Owners open this pool cleaner by hand to change its cartridge. I need the nut that closes it. Our moulds have no unscrewing cores.

Datum: the cartridge's top face, a ring from 51.2 to 53.6 mm across, which the nut clamps. The ABS barrel below has a right-hand buttress thread, 54.2 mm at the root and 57.8 at the crest, pitch 5, one and a half turns, starting at -18.3. Its load flank slopes at 7 degrees. The barrel's shoulder, 64.6 across, is at -26.7.

A hose tube, 39.4 across, comes up through the nut. Its 50 mm flange turns 0.5 mm under the datum and pulls up with 150 N.

Above, a snap-on ring must be held: bore 53.8, foot at +3.4, with hooks that close to 52.3 and catch at +6.1. It hides most of what lies inside 58 mm.

Wet hands, 5 N m, chlorinated water, sun. 50,000 a year.

Without an unscrewing core, a full inner thread is out. I split it into four lugs of 50 degrees. Blades reach each lug's load flank through a window from above, so the PP moulding draws straight, and the snap-on ring hides most of each window.

The lugs engage by 1.5 mm on 200 degrees in all, about 147 mm². A hand's 5 N m clamps with some 300 N at a friction of 0.3; with the 150 N pull that makes 3 MPa.

The clamp face is flat at the datum, so it bears on the cartridge's rim and leaves the flange its 0.5 mm. The hole is 41 mm, 0.8 clear of the tube all round.

For wet hands the outside is 65.6 mm across, slightly bellied, with eight dished scallops. A neck 52.2 across carries a bead 0.7 high with a square ledge at +6.3 for the hooks. The bead is in four lengths between the windows, each freed by a small slide.

The part in FreeCAD (millimetres):

```python
"""Nut. Screws onto the spout, the barrel's threaded end, and clamps the head of the chamber, the cartridge's outer shell; undone by hand, it lets the whole cartridge out. The bead on its neck holds the collar, the snap-on ring.
z points up, and the brief's datum, the cartridge's top face, is at z = 252.7 (CHAMBER_TOP)."""

import math
import FreeCAD as App
import Part
from FreeCAD import Vector

PLAY = 0.2
RUN_PLAY = 0.3  # where pieces turn or slide in sandy water
LEAD_IN = 0.6
BARREL_TOP, BARREL_TOP_R = 226, 32.3
SPOUT_END = 245.5
SPOUT_R = 27.1
THREAD_START, THREAD_PITCH, THREAD_TURNS, THREAD_PHASE = 234.4, 5, 1.5, 180
THREAD_DEPTH, THREAD_CREST, LOAD_FLANK, BACK_FLANK = 1.8, 1.4, 7, 40  # a buttress thread
HEAD_FLOOR = 2.5
WASHER_T = 1.2
TUBE_FLANGE_T = 3
END_PLAY = 0.5
TUBE_SPIGOT_R = 19.7
NUT_FOOT, NUT_BELLY, NUT_BELLY_R, NUT_EDGE, NUT_EDGE_R, NUT_ROUND = BARREL_TOP + 0.5, 238, 32.8, 253.5, 32.4, 0.6
NUT_TOP, NUT_TOP_R = 256, 30.5
SCALLOPS, SCALLOP_R, SCALLOP_DEPTH, SCALLOP_PHASE = 8, 56, 1.5, 7
NUT_NECK_R, NUT_NECK_WALL, NUT_NECK_TOP = 26.1, 2.4, 274
NUT_BEAD, NUT_BEAD_AT, NUT_BEAD_L, NUT_BEAD_W = 0.7, 259, 5, 15  # in four lengths, between the windows
LUGS, LUG_ANGLE = 4, 50  # one turn of thread in segments, each cored through a window under the collar

ORIGIN, AXIS = Vector(0, 0, 0), Vector(0, 0, 1)


def profile(points):
    """A closed outline through points, given as radius and height."""
    corners = [Vector(r, 0, z) for r, z in points]
    return Part.makePolygon(corners + corners[:1])


HEAD_STEP = SPOUT_END + HEAD_FLOOR
TUBE_FACE = HEAD_STEP + WASHER_T
CHAMBER_TOP = TUBE_FACE + TUBE_FLANGE_T + END_PLAY


def flank(radius, turned):
    """Where the spout's thread bears on the nut's, so many degrees from its start."""
    return THREAD_START + THREAD_PITCH * turned / 360 + (radius - SPOUT_R) * math.tan(math.radians(LOAD_FLANK))


def thread(root, crest, first, last):
    """A right-hand tooth between two angles from the thread's start. It lies above the load flank on the spout, and below it in the nut."""
    way = 1 if crest > root else -1
    foot, land = root - way * LEAD_IN, flank(crest, first) + way * THREAD_CREST
    back = land + (crest - foot) * math.tan(math.radians(BACK_FLANK))
    path = Part.makeHelix(THREAD_PITCH, THREAD_PITCH * (last - first) / 360, crest)
    path.translate(Vector(0, 0, flank(crest, first)))
    section = profile([(foot, flank(foot, first)), (crest, flank(crest, first)), (crest, land), (foot, back)])
    tooth = path.makePipeShell([section], True, True)
    return tooth.rotated(ORIGIN, AXIS, THREAD_PHASE + first)


NUT_CREST_R = SPOUT_R + RUN_PLAY
NUT_ROOT_R, NUT_LIP_R, NUT_LIP_TOP = NUT_CREST_R + THREAD_DEPTH, TUBE_SPIGOT_R + 0.8, CHAMBER_TOP + 2.8
NUT_BORE = [(NUT_ROOT_R + LEAD_IN, NUT_FOOT), (NUT_ROOT_R + PLAY, NUT_FOOT + LEAD_IN), (NUT_ROOT_R - PLAY, CHAMBER_TOP - 3), (NUT_CREST_R + 0.2, CHAMBER_TOP), (NUT_LIP_R + 0.5, CHAMBER_TOP), (NUT_LIP_R + 0.05, CHAMBER_TOP + 0.5), (NUT_LIP_R, NUT_LIP_TOP)]
NUT_NECK_BORE = [(NUT_LIP_R, NUT_LIP_TOP), (NUT_NECK_R - NUT_NECK_WALL - 1, NUT_LIP_TOP), (NUT_NECK_R - NUT_NECK_WALL - 0.35, NUT_LIP_TOP + 1), (NUT_NECK_R - NUT_NECK_WALL, NUT_NECK_TOP)]
LUG_STARTS = [(THREAD_TURNS - 1) * 180 + (k + 0.5) * 360 / LUGS - LUG_ANGLE / 2 for k in range(LUGS)]


def nut_window(first):
    """The opening over a lug."""
    sections = []
    for z, inner, outer, spare in ((flank(NUT_CREST_R, first) - 0.3, NUT_CREST_R + 0.1, NUT_ROOT_R + 0.15, -0.2), (NUT_TOP, NUT_NECK_R + LEAD_IN, NUT_ROOT_R + 0.5, 1.5)):
        start = THREAD_PHASE + first - spare
        inside, outside = [Part.makeCircle(radius, Vector(0, 0, z), AXIS, start, start + LUG_ANGLE + 2 * spare) for radius in (inner, outer)]
        sides = [Part.makeLine(inside.Vertexes[i].Point, outside.Vertexes[i].Point) for i in (0, 1)]
        sections.append(Part.Wire([inside, sides[1], outside, sides[0]]))
    return Part.makeLoft(sections, True, True)


bead, half = NUT_NECK_R + NUT_BEAD, NUT_BEAD_W / 2
nut = Part.Face(profile([(BARREL_TOP_R, NUT_FOOT), (NUT_BELLY_R, NUT_BELLY), (NUT_EDGE_R, NUT_EDGE), (NUT_TOP_R + 0.05, NUT_EDGE), (NUT_TOP_R, NUT_TOP), (NUT_NECK_R, NUT_TOP),
                         (NUT_NECK_R - 0.3, NUT_NECK_TOP - LEAD_IN), (NUT_NECK_R - 0.3 - LEAD_IN, NUT_NECK_TOP), *NUT_NECK_BORE[:0:-1], *NUT_BORE[::-1]])).revolve(ORIGIN, AXIS, 360)
rims = [e for e in nut.Edges if isinstance(e.Curve, Part.Circle)
        and any(abs(e.Curve.Radius - r) < 1e-4 and abs(e.Curve.Center.z - z) < 1e-4 for r, z in ((NUT_EDGE_R, NUT_EDGE), (NUT_TOP_R, NUT_TOP)))]
nut = nut.makeFillet(NUT_ROUND, rims)

ring = Part.Face(profile([(bead - 1.5, NUT_BEAD_AT - 0.05), (bead, NUT_BEAD_AT), (bead - 0.1, NUT_BEAD_AT + NUT_BEAD_L), (bead - 1.5, NUT_BEAD_AT + NUT_BEAD_L + 4)])).revolve(ORIGIN, AXIS, 360)
sector = Part.Face(Part.makePolygon([Vector(0, y, z) for y, z in ((-half, NUT_TOP), (half, NUT_TOP), (half - 1, NUT_NECK_TOP), (1 - half, NUT_NECK_TOP), (-half, NUT_TOP))])).extrude(Vector(NUT_TOP_R, 0, 0))
catch = ring.common(sector)
nut = nut.fuse([catch.rotated(ORIGIN, AXIS, k * 360 / LUGS) for k in range(LUGS)])

for first in LUG_STARTS:
    nut = nut.cut(nut_window(first))
    nut = nut.fuse(thread(NUT_ROOT_R, NUT_CREST_R, first, first + LUG_ANGLE))

# Dished finger scallops
scallop = Part.makeSphere(SCALLOP_R, Vector(NUT_EDGE_R - SCALLOP_DEPTH + SCALLOP_R, 0, NUT_EDGE + 1))
for k in range(SCALLOPS):
    nut = nut.cut(scallop.rotated(ORIGIN, AXIS, SCALLOP_PHASE + k * 360 / SCALLOPS))

result = nut.removeSplitter()
Part.show(result)
```
